Fuses, contactors and bus bars hang under the floor of an aircraft and need a cover against stones and hands that still lets air through. It comes off for service.

Measure along the two floor rails from a line 10.5 mm behind the front corner of their underside, and down from that underside. The rails are 35 mm wide, with centres 127.5 mm either side of the middle. Each has M4 threads in its underside at 70, 250 and 430 mm. The switchgear lies between 140 and 403 mm, is up to 206 mm wide and reaches 66 mm down. It hangs from a tray between the rails, which lies between 30 and 440 mm, is 220 mm wide and reaches 20 mm down. Its battery leads, up to 15 mm thick, come down behind it, at 440 to 485 mm, and its feeders run on rearward past them.

The rails climb rearward at 17.5°, and at the datum the ground is 92 mm below. The cover carries only itself. Dry weather; 20 sets a year.

This carries no load, so 2 mm 5052 is enough, laser-cut, folded and painted. It is one piece: a floor, two side walls, a sloping front and a lip along each side.

The floor lies 88 mm below the rails, so 20 mm stay free under the lowest contactor. That leaves 28 mm to the ground at the front edge. It is tight, and the aircraft has to be blocked up before the cover can drop straight down past the switchgear.

The front slopes at 62° to the floor. The rear has no wall, because the thick leads come in there. The side walls run on behind in a curved tail.

The lips turn outward under the rails, and each has three 4.8 mm holes for the M4 screws. They are bent first, while the sides are still flat. Slots 6 mm wide in the floor and sides, and 9 mm wide in the front, let air through. They leave about 510 cm² open.

A finger would pass 13 mm slots. For slots of up to 6 mm, ISO 13857 asks for 10 mm to the danger, and the contactors lie 10 mm inside the outer faces of the sides. The front's 9 mm slots need 80 mm, and the switchgear is 83 mm behind them.

The cover alone doesn't keep hands off the switchgear, because a hand can reach in at the open rear. A wall there would need notches, open at the top, for the leads, and fingers would pass through those. The batteries reach 100.8 V, so every live terminal under the floor needs a touch-proof cover of its own. The fuses and bus bars are bought covered, but the contactors are not. Their designer is asked for an insulating cover on each main terminal, at most 18 mm long in front of the contactor and 37 mm behind it, within its 54 mm width and no lower than 66 mm below the rails. This cover then still drops clear. Until those covers are on, the need isn't met and the batteries stay unplugged.

CAD program (CadQuery, mm):

```python
"""The cover. x runs rearward from the brief's datum, y from the middle, and z up from the underside of the cover's floor, 88 mm below the rails."""

import math
import cadquery as cq

KEEL = (35, 45, 2)
PANEL = 2
SIDE = 145  # outer face of the floor rails
SIDE_Y = -(SIDE - KEEL[0] / 2)
BASKET_X, BASKET_D, BASKET_Y, BASKET_RAKE, BASKET_LIP = (66, 452), 88, 113, 62, 26
BASKET_SCREWS = (70, 250, 430)
BASKET_SLOT = 6  # in the floor and sides: keeps fingers off the contactors, 10 inside the sides' outer faces


def hatch(x0, x1, y0, y1, run, pitch):
    """Slanted slots with their ends on a field's border; each moves by run along x on its way from y0 to y1."""
    slots = []
    for k in range(-4, 30):
        x = x0 + k * pitch
        t0, t1 = sorted(((x0 - x) / run, (x1 - x) / run))
        t0, t1 = max(t0, 0), min(t1, 1)
        if t1 - t0 > 0.2:
            slots.append([(x + run * t, y0 + (y1 - y0) * t) for t in (t0, t1)])
    return slots


def chevrons(x0, x1, y0, y1, pitch):
    return [s for hand in (-1, 1) for s in hatch(x0, x1, hand * y0, hand * y1, y1 - y0, pitch)]


def pierced(panel, slots, width):
    """Cuts slots, given by the centres of their ends, through a panel."""
    for (xa, ya), (xb, yb) in slots:
        panel = panel.pushPoints([((xa + xb) / 2, (ya + yb) / 2)]).slot2D(
            math.dist((xa, ya), (xb, yb)) + width, width, math.degrees(math.atan2(yb - ya, xb - xa)))
    return panel.cutBlind(PANEL)


(x0, x1), y, wall = BASKET_X, BASKET_Y - 2 * PANEL, BASKET_D - 4 * PANEL
length, lean = x1 - x0, wall / math.tan(math.radians(BASKET_RAKE))
bend = 2 * PANEL  # outer radius

# bottom
bottom = cq.Workplane("XY").moveTo((x0 + x1) / 2, 0).rect(length, 2 * y).extrude(PANEL)
bottom = pierced(bottom, chevrons(x0 + 20, x1 - 20, 14, y - 20, 17), BASKET_SLOT)

# front, drawn flat and then raked about the axis of its bend
front = (
    cq.Workplane(cq.Plane(origin=(x0, 0, 0), xDir=(0, 1, 0), normal=(0, 0, 1)))
    .moveTo(0, 86 / 2)
    .rect(2 * y - 6, 86)
    .extrude(PANEL)
    .edges("|Z and <X")
    .fillet(5)
)
front = pierced(front, [((hand * 16, v), (hand * 84, v + 14)) for hand in (-1, 1) for v in (16, 36, 56)], 9)
front = front.rotate((x0, 0, bend), (x0, 1, bend), BASKET_RAKE)
front_bend = (
    cq.Workplane("YZ", origin=(x0, 0, 0))
    .moveTo(0, PANEL / 2)
    .rect(2 * y - 6, PANEL)
    .revolve(BASKET_RAKE, (0, bend), (1, bend))
)

# side
corners = [(0, 0), (length, 0), (length + 70, 10, 60), (length + 108, -14), (length + 116, -8),
           (length + 74, 26, 60), (length + 4, 18, 6), (length + 4, wall), (-lean, wall)]
side = (
    cq.Workplane("XZ", origin=(x0, BASKET_Y, bend))
    .polyline([c[:2] for c in corners])
    .close()
    .extrude(PANEL)
)
for u, v, *radius in corners:
    if radius:
        corner = (x0 + u, BASKET_Y - PANEL / 2, bend + v)
        side = side.edges(cq.selectors.NearestToPointSelector(corner)).fillet(radius[0])
side = pierced(side, hatch(-4, length - 22, 16, wall - 18, -50, 16), BASKET_SLOT)
side_bend = (
    cq.Workplane("XZ", origin=(x0, y, 0))
    .rect(length, PANEL, centered=False)
    .revolve(90, (0, bend), (1, bend))
)

# lip
lip_x = (BASKET_SCREWS[0] - 20, BASKET_SCREWS[-1] + 20)
lip = (
    cq.Workplane("XY", origin=(lip_x[0], BASKET_Y + PANEL, BASKET_D - PANEL))
    .rect(lip_x[1] - lip_x[0], BASKET_LIP, centered=False)
    .extrude(PANEL)
    .edges("|Z and >Y")
    .fillet(6)
    .pushPoints([(x - lip_x[0], -SIDE_Y - BASKET_Y - PANEL) for x in BASKET_SCREWS])
    .circle(4.8 / 2)
    .cutBlind(PANEL)
)
lip_bend = (
    cq.Workplane("XY", origin=(lip_x[0], BASKET_Y - PANEL, bend + wall))
    .rect(lip_x[1] - lip_x[0], PANEL, centered=False)
    .revolve(90, (0, bend), (-1, bend))
)

wing = side.union(side_bend).union(lip_bend).union(lip)

result = bottom.union(front_bend).union(front).union(wing).union(wing.mirror("XZ"))
```
